Heating coils are changed by hand on our induction heater, without tools. The user turns a screw in the handpiece's nose until it presses on the coil's leg. Please design the knob for that screw.

The screw is an M5 x 16 hexagon bolt, 8 mm across flats, with a head 3.5 mm high. It runs in a brass block under the plastic shell. Depths are from the shell's outer skin, along the screw:

- the shell's hole is 10 mm across, with a 14 mm seat sunk 0.8 mm round it;
- the leg's bore lies from 8.25 to 12.75 mm deep. The bolt's tip must reach its far side before the knob touches the skin.

The nose ends 13 mm ahead of the screw's axis, and the knob must not overhang it. Fingers apply 0.6 N m, which presses the leg with about 600 N. The brass may reach 100 °C, and the handpiece may fall 0.9 m. Each handpiece has two knobs: 6,000 a year.

The knob has to turn an M5 bolt with 0.6 N m from bare fingers. I mould it over the bolt in PA6-GF30, which stays stiff beside warm brass. The hexagon head then carries the torque, with nothing to glue or work loose. The 600 N runs between the bolt's tip and the block's thread, so the plastic doesn't carry it.

The rim is 17.5 mm across. Two fingers on opposite sides need 0.6 / 0.0175 = 34 N each, and eight flutes 1.5 mm deep give them grip. A 5.5 mm hub lifts the rim off the shell, so that fingertips can get round it.

The bolt's head sits 3 mm up inside the hub, which leaves 13 mm of bolt below. That reaches the bore's far side at 12.75 mm with the hub still 0.25 mm off the skin. A 5.7 mm recess round the shank keeps resin off the thread.

The hub leaves about 1.5 mm of plastic outside the hexagon's corners. The dished top leaves 2.5 mm above the head. The mould parts under the rim, so both sides draw straight.

The part in FreeCAD (millimetres):

```python
"""Thumb knob. z = 0 is the hub's end face, next to the shell; z points away from the shell."""

import math

import FreeCAD as App
import Part
from FreeCAD import Vector

CLEAR = {3: 3.4, 4: 4.5, 5: 5.5}  # ISO 273 medium
ROOT_R = 0.8
PLAY = 0.1
KNOB_D, KNOB_H, KNOB_HUB_D, KNOB_HUB_H, KNOB_FLUTES = 17.5, 6, 12.5, 5.5, 8
KNOB_DISH_D, KNOB_DISH_H = 11, 2.5
THUMB_BOLT_L, THUMB_SUNK = 16, 3


def polar(r, angle):
    return Vector(r * math.cos(angle), r * math.sin(angle), 0)


def hexagon(flats, high):
    blank = Part.makeCylinder(0.58 * flats, high)
    circles = [e for e in blank.Edges if isinstance(e.Curve, Part.Circle)]
    blank = blank.makeChamfer(min(0.06 * flats, high / 4), circles)
    corners = [polar(flats / math.sqrt(3), math.radians(60 * i)) for i in range(6)]
    prism = Part.Face(Part.makePolygon(corners + corners[:1])).extrude(Vector(0, 0, high))
    return blank.common(prism)


def make_thumb_bolt():  # ISO 4017 M5
    bolt = Part.makeCylinder(5 / 2, THUMB_BOLT_L, Vector(0, 0, -THUMB_BOLT_L))
    bolt = bolt.makeChamfer(0.6, [e for e in bolt.Edges if e.CenterOfMass.z < 1 - THUMB_BOLT_L])
    return bolt.fuse(hexagon(8, 3.5)).removeSplitter()


def make_rim():
    r, flute_at, flute_r, corner_r = KNOB_D / 2, KNOB_D / 2 + 0.4, 1.9, 0.8
    # angle from a flute's centre to the centres of its rounded corners
    a, b, c = r - corner_r, flute_at, flute_r + corner_r
    swing = math.acos((a * a + b * b - c * c) / (2 * a * b))
    half = math.pi / KNOB_FLUTES

    edges = []
    for i in range(KNOB_FLUTES):
        angle = (2 * i + 1) * half
        flute = polar(flute_at, angle)
        corners = []
        for turn in (angle - swing, angle + swing):
            centre = polar(a, turn)
            out = polar(1, turn)
            inward = (flute - centre).normalize()
            middle = (out + inward).normalize()
            corners.append([centre + d * corner_r for d in (out, middle, inward)])
        (p1, p2, p3), (q1, q2, q3) = corners
        edges += [
            Part.Arc(p1, p2, p3).toShape(),
            Part.Arc(p3, polar(flute_at - flute_r, angle), q3).toShape(),
            Part.Arc(q3, q2, q1).toShape(),
            Part.Arc(q1, polar(r, angle + half), polar(r, angle + 2 * half - swing)).toShape(),
        ]
    return Part.Wire(edges)


top = KNOB_HUB_H + KNOB_H
rim = make_rim()
rim_top = rim.copy()
rim_top.scale(0.99, Vector(0, 0, 0))
rim.translate(Vector(0, 0, KNOB_HUB_H))
rim_top.translate(Vector(0, 0, top))
knob = Part.makeLoft([rim, rim_top], True, True)
hub = Part.makeCone(KNOB_HUB_D / 2 - 0.3, KNOB_HUB_D / 2, KNOB_HUB_H)
knob = knob.fuse(hub).removeSplitter()

# dished top
dish = Part.makeCone(KNOB_DISH_D / 2 - 1, KNOB_DISH_D / 2, KNOB_DISH_H, Vector(0, 0, top - KNOB_DISH_H))
knob = knob.cut(dish)
roots = [e for e in knob.Edges if len(e.Vertexes) == 1 and 1 < e.CenterOfMass.z < top - 1]
knob = knob.makeFillet(ROOT_R, roots)

knob = knob.cut(Part.makeCylinder(CLEAR[5] / 2 + PLAY, THUMB_SUNK))  # the tool's sleeve keeps the thread free
bolt = make_thumb_bolt()
bolt.translate(Vector(0, 0, THUMB_SUNK))
knob = knob.cut(bolt).removeSplitter()

result = knob
Part.show(result)
```
